Sheet line on a model yacht is wound by this drum, on top of a winch servo. Heights are in mm from the end of the output shaft, up positive.

- Shaft: 25-tooth servo spline, 5.9 across, from −3 to 0, tapped M3. Screw M3×6, button head 5.7 across and 1.65 high.
- Must take in at least 160 mm of 0.5 mm line in 2.3 turns, at an even pull.
- The line's end must be fastened in the drum, and be easy to renew.
- Below: a fixed neck 12.4 across, top at −3.7, and the case's roof at −5.2.
- Room: 12.5 above the shaft's end, 35 across.
- Torque 0.75 N m; 60 N sideways from the line; 50 N pressed on the rim.
- Fresh and salt water.
- 10,000 a year, and it has to be light.

A 25 mm barrel takes in 184 mm in 2.3 turns, measured at the middle of the line. Its flat is 3.0 mm wide, so three wraps of 0.5 mm line lie in one layer and the radius stays the same. Flanges 31 and 30 mm across keep the line on.

Acetal suits it: it is light, doesn't corrode, and lets the line slide. It is injection moulded, with two slides forming the groove between the flanges.

A cup 23 mm across in the top leaves a 1 mm barrel wall, which saves mass and cools evenly. A 1.0 mm hole through that wall lets the line in, and its knot sits in the cup where fingers can reach it. A simple knot is about three lines thick, 1.5 mm, and 60 N could pull it through a hole of that width. The line is tied with a figure-eight knot, which is thicker still. Eight ribs underneath, 0.9 mm thick, run from the hub out to the barrel and carry a press on the rim.

The hub is 8.6 mm across over the spline and stops 0.75 mm above the neck. The screw's head sits in a 6.2 mm well and clamps 1 mm of acetal on the shaft's end.

The part in build123d (millimetres):

```python
"""Drum, about the output shaft's axis; the shaft's end is at z = 41.5."""

import math
from collections import namedtuple
from build123d import *

FINE_DRAFT = 0.6
DRUM_TOP, DRUM_UNDER, UPPER_D, LOWER_D, FLANGE_EDGE = 51.0, 43.6, 31.0, 30.0, 1.0
BARREL_D, BARREL_FROM, BARREL_TO, DRUM_BLEND = 25.0, 45.8, 49.3, 0.35
CUP_D, CUP_FLOOR, WELL_D, LINE_HOLE_D, LINE_HOLE_Z, CROWN = 23.0, 44.7, 6.2, 1.0, 48.45, 0.25  # the line's hole must stop its knot
WELL_FLOOR, HUB_D, HUB_END = 42.5, 8.6, 38.55
DRUM_RIBS, DRUM_RIB_T, DRUM_RIB_H = 8, 0.9, 3.5
Gear = namedtuple("Gear", "m z shift play angle", defaults=[20])
SPLINE, SPLINE_D, SPLINE_ROOT = Gear(0.224, 25, 0, 0, 38), 5.9, 5.3  # the 25-tooth servo spline
SPLINE_Z = (38.5, 41.5)
UP = (Align.CENTER, Align.CENTER, Align.MIN)
DOWN = (Align.CENTER, Align.CENTER, Align.MAX)


def polar(r, degrees, x=0.0):
    return x + r * math.cos(math.radians(degrees)), r * math.sin(math.radians(degrees))


def level(z):
    return Plane.XY.offset(z)


def tip_d(gear):
    return gear.m * (gear.z + 2 + 2 * gear.shift)


def teeth(gear, outside=None, inside=None):
    """An involute gear's outline with a tooth on +x; outside and inside are diameters that crop the teeth."""
    pitch_r, pressure = gear.m * gear.z / 2, math.radians(gear.angle)
    base_r, tip_r = pitch_r * math.cos(pressure), (outside or tip_d(gear)) / 2
    root_r = inside / 2 if inside else pitch_r - gear.m * (1.25 - gear.shift)
    at_pitch = (math.pi / 2 + 2 * gear.shift * math.tan(pressure) - gear.play / gear.m) / gear.z

    def half_tooth(r):
        roll = math.acos(min(base_r / r, 1))
        return math.degrees(at_pitch + math.tan(pressure) - pressure - math.tan(roll) + roll)

    radii = [root_r + (tip_r - root_r) * k / 4 for k in range(5)]
    step, edges = 360 / gear.z, []
    for middle in (k * step for k in range(gear.z)):
        rise = [Vector(*polar(r, middle - half_tooth(r))) for r in radii]
        fall = [Vector(*polar(r, middle + half_tooth(r))) for r in reversed(radii)]
        edges += [Edge.make_spline(rise), Edge.make_three_point_arc(rise[-1], polar(tip_r, middle), fall[0]), Edge.make_spline(fall),
                  Edge.make_three_point_arc(fall[-1], polar(root_r, middle + step / 2), polar(root_r, middle + step - half_tooth(root_r)))]
    return Face(Wire(edges))


UPPER_RIM, LOWER_RIM = DRUM_TOP - CROWN - FLANGE_EDGE / 2, DRUM_UNDER + FLANGE_EDGE / 2


def drum_skin():
    """Flanges, barrel, hub and the ribs between them, before cup and holes."""
    edge = FLANGE_EDGE / 2
    upper, lower, barrel = UPPER_D / 2 - edge, LOWER_D / 2 - edge, BARREL_D / 2
    with BuildPart() as ribs:
        with BuildSketch(level(DRUM_UNDER)):
            with PolarLocations(barrel / 2 + 1, DRUM_RIBS):
                Rectangle(barrel, DRUM_RIB_T)
        extrude(amount=-DRUM_RIB_H, taper=FINE_DRAFT)
        with Locations((0, 0, DRUM_UNDER)):
            Cone(HUB_D / 2 + 0.5, barrel, DRUM_RIB_H, align=DOWN, mode=Mode.INTERSECT)
    with BuildPart() as p:
        with BuildSketch(Plane.XZ) as half:
            with BuildLine():
                Polyline((CUP_D / 2, DRUM_TOP), (0, DRUM_TOP), (0, HUB_END), (HUB_D / 2 - 0.1, HUB_END), (HUB_D / 2, DRUM_UNDER), (lower, DRUM_UNDER))
                ThreePointArc((lower, DRUM_UNDER), (lower + edge, LOWER_RIM), (lower + 0.5 * edge, LOWER_RIM + 0.866 * edge))
                Polyline((lower + 0.5 * edge, LOWER_RIM + 0.866 * edge), (barrel, BARREL_FROM), (barrel, BARREL_TO), (upper + 0.259 * edge, UPPER_RIM - 0.966 * edge))
                ThreePointArc((upper + 0.259 * edge, UPPER_RIM - 0.966 * edge), (upper + edge, UPPER_RIM), (upper, UPPER_RIM + edge))
                TangentArc((CUP_D / 2, DRUM_TOP), (upper, UPPER_RIM + edge), tangent=(1, 0))
            make_face()
            fillet(half.vertices().filter_by(lambda v: min(abs(v.X - barrel), abs(v.X - HUB_D / 2)) < 0.001), DRUM_BLEND)
        revolve(axis=Axis.Z)
        add(ribs.part)
    return p.part


def drum_cup():
    """The cup with its rounded rim, the well for the screw's head and the screw's hole."""
    with BuildPart() as p:
        with BuildSketch(Plane.XZ) as half:
            Polygon((0, SPLINE_Z[1]), (1.6, SPLINE_Z[1]), (1.6, WELL_FLOOR), (WELL_D / 2 - 0.05, WELL_FLOOR), (WELL_D / 2, CUP_FLOOR), (CUP_D / 2 - 0.1, CUP_FLOOR),
                    (CUP_D / 2, DRUM_TOP), (CUP_D / 2 + 1, DRUM_TOP), (CUP_D / 2 + 1, DRUM_TOP + 1), (0, DRUM_TOP + 1), align=None)
            fillet(half.vertices().filter_by(lambda v: abs(v.Y - CUP_FLOOR) < 0.001 or abs(v.X - CUP_D / 2) < 0.001), DRUM_BLEND)
        revolve(axis=Axis.Z)
    return p.part


def line_hole():
    with BuildPart() as p:
        with BuildSketch(Plane.YZ):
            with Locations((0, LINE_HOLE_Z)):
                Circle(LINE_HOLE_D / 2)
        extrude(amount=UPPER_D / 2)
    return p.part


with BuildPart() as p:
    add(drum_skin())
    add([drum_cup(), line_hole()], mode=Mode.SUBTRACT)
    socket = teeth(SPLINE._replace(play=-0.02), SPLINE_D + 0.05, SPLINE_ROOT + 0.1)  # 25-tooth servo spline
    extrude(level(HUB_END) * socket, amount=SPLINE_Z[1] - HUB_END, mode=Mode.SUBTRACT)
    with Locations((0, 0, HUB_END)):
        Cone(3.05, 2.65, 0.4, align=UP, mode=Mode.SUBTRACT)

result = p.part
```
